Job: guide and seal the 25 mm chromed rod of an air cylinder where it leaves the lower end cap. 24 a year.

With z = 0 at the outer, lower end, the aluminium cap has a 35 mm bore up to z = 41, where a 1 mm chamfer opens it to 37 mm and lets the O-ring in. Above it is a recess of 40.4 mm, 4 deep, that opens into the cylinder at z = 45. The part goes in from the cylinder's side and must stay put without screws.

It houses a wiper and a pressure seal, each 25 x 30 x 3.2 mm, and a 31 x 2 O-ring against the cap.

The rod side stands at 3 bar all the time, 6 at most. The rod moves 330 mm at up to 250 mm/s. A floating coupling keeps nearly all side load away. The air is dry and carries no oil.

Phosphor bronze wears well against a hard chromed rod, but it needs a lubricant, and the dry air brings none. The side load is small, so a film of grease is enough: bore, seals and rod are greased at assembly. Bore, grooves and outside are turned in one chucking and stay concentric.

The body is 35.06 mm, a press fit in the 35 mm bore. The bore is 25.08, so even if it closed by the whole 0.06 the rod would still run free. A 40 mm flange, 4 thick, fills the recess. Cylinder pressure pushes it onto its seat.

The wiper's groove lies at z = 7, near the outside, and the pressure seal's at z = 30. Both are 3.4 mm wide with a 30 mm root.

The O-ring's groove lies between them at z = 19. Over either inner groove it would leave only 1 mm of wall; here there are about 3.5. Its 32 mm root squeezes the 2 mm cord to 1.5.

CAD program (CadQuery, mm):

```python
"""Rod bush."""

import cadquery as cq

FRONT_CAP_H = 18
ROD_D = 25
FRONT_SEAT = 3
BARREL_Z = FRONT_CAP_H - FRONT_SEAT
SEAL_GROOVE = (2.6, 1.5)
GLAND_H = 30
BUSH_D = 35
BUSH_FLANGE = 40
BUSH_FLANGE_T = 4
ROD_SEAL_Z, ROD_GROOVE = (7, 30), (30, 3.4)  # wiper and pressure seal
BUSH_SEAL_Z = 19
BUSH_PRESS = 0.06


def turned(profile):
    """Revolves corners (radius, z) about the z axis."""
    return cq.Workplane("XZ").polyline(profile).close().revolve(360, (0, 0), (0, 1))


def make_rod_bush():
    r, bore, length = (BUSH_D + BUSH_PRESS) / 2, ROD_D / 2 + 0.04, BARREL_Z + GLAND_H
    groove = lambda skin, root, z, width: [(skin, z - width / 2), (root, z - width / 2), (root, z + width / 2), (skin, z + width / 2)]
    outer = groove(r, BUSH_D / 2 - SEAL_GROOVE[1], BUSH_SEAL_Z, SEAL_GROOVE[0])
    inner = [c for z in ROD_SEAL_Z for c in groove(bore, ROD_GROOVE[0] / 2, z, ROD_GROOVE[1])]
    return turned([(bore + 0.5, 0), (r - 0.5, 0), (r, 1.5), *outer, (r, length - BUSH_FLANGE_T), (BUSH_FLANGE / 2, length - BUSH_FLANGE_T), (BUSH_FLANGE / 2, length),
                   (bore + 0.5, length), (bore, length - 0.5), *inner[::-1], (bore, 0.5)])


result = make_rod_bush()
```
